Rain must not run into a connector where its cable comes out. Please design the seal between the shell's tail and the cable.

The tail ends in a wall 2.5 mm thick with a 30 mm round hole; the shell is about 48 mm across outside and 40 mm inside the wall. Cables are rubber, 12 to 20 mm over the sheath, and the fitter has the one seal supplied, plus a knife. A separate clamp takes all cable pull, so yours carries none, but the cable flexes as the connector is handled. It should go in from outside by hand and stay when the cable is threaded through. Splash protection to IP44, outdoors, 100,000 a year.

A soft cone covers the whole range: its tip opens to 10.4 mm, which stretches over the thinnest sheath, and the fitter cuts it back for thicker ones. It stands 16 mm behind the wall, with a skin of 2 mm at the root and 2.5 mm at the tip so that it flexes with the cable.

A groove holds it in the wall. The groove is 2.1 mm wide on a 2.5 mm wall, so it pinches by 0.4 mm, and 31 mm across in a 30 mm hole, so it also presses outward. The inner flange is 34 mm wide and tapers to 31.8 mm at the front. That is still wider than the hole, so it is squeezed oval and fed in one side first. The outer flange is 36 mm wide and covers the edge.

Thermoplastic elastomer is soft enough for this and runs on ordinary injection machines with no curing. The mould's halves meet in a plane through the axis and open sideways, which frees the groove, and a core draws out of the wide end.

The model, in CadQuery:

```python
"""Grommet. Conical boot, cut back to suit the cable; its groove pinches the wall in the shell's tail. z = 0 is the wall's outer face, +z into the shell."""

import cadquery as cq

LIP_R, LIP_T, BOOT_L = 15, 2.5, 16  # radius of the wall's hole, the wall's thickness, the cone's length behind it

seat, squeeze = LIP_R + 0.5, 0.4

result = (
    cq.Workplane("XZ")
    .polyline([
        (seat + 0.4, LIP_T + 2),
        (seat + 1.5, LIP_T),
        (seat, LIP_T),
        (seat, squeeze),
        (seat + 2.5, squeeze),
        (seat + 2.3, -2),
        (seat - 1, -2),
        (7.5, -BOOT_L),
        (5.2, -BOOT_L),
        (5.2, 1 - BOOT_L),
        (seat - 2.5, -0.5),
        (seat - 2.2, LIP_T + 2),
    ])
    .close()
    .revolve(360, (0, 0, 0), (0, 1, 0))
    .faces("<Z")
    .edges(cq.selectors.RadiusNthSelector(-1))
    .fillet(1)
)
```
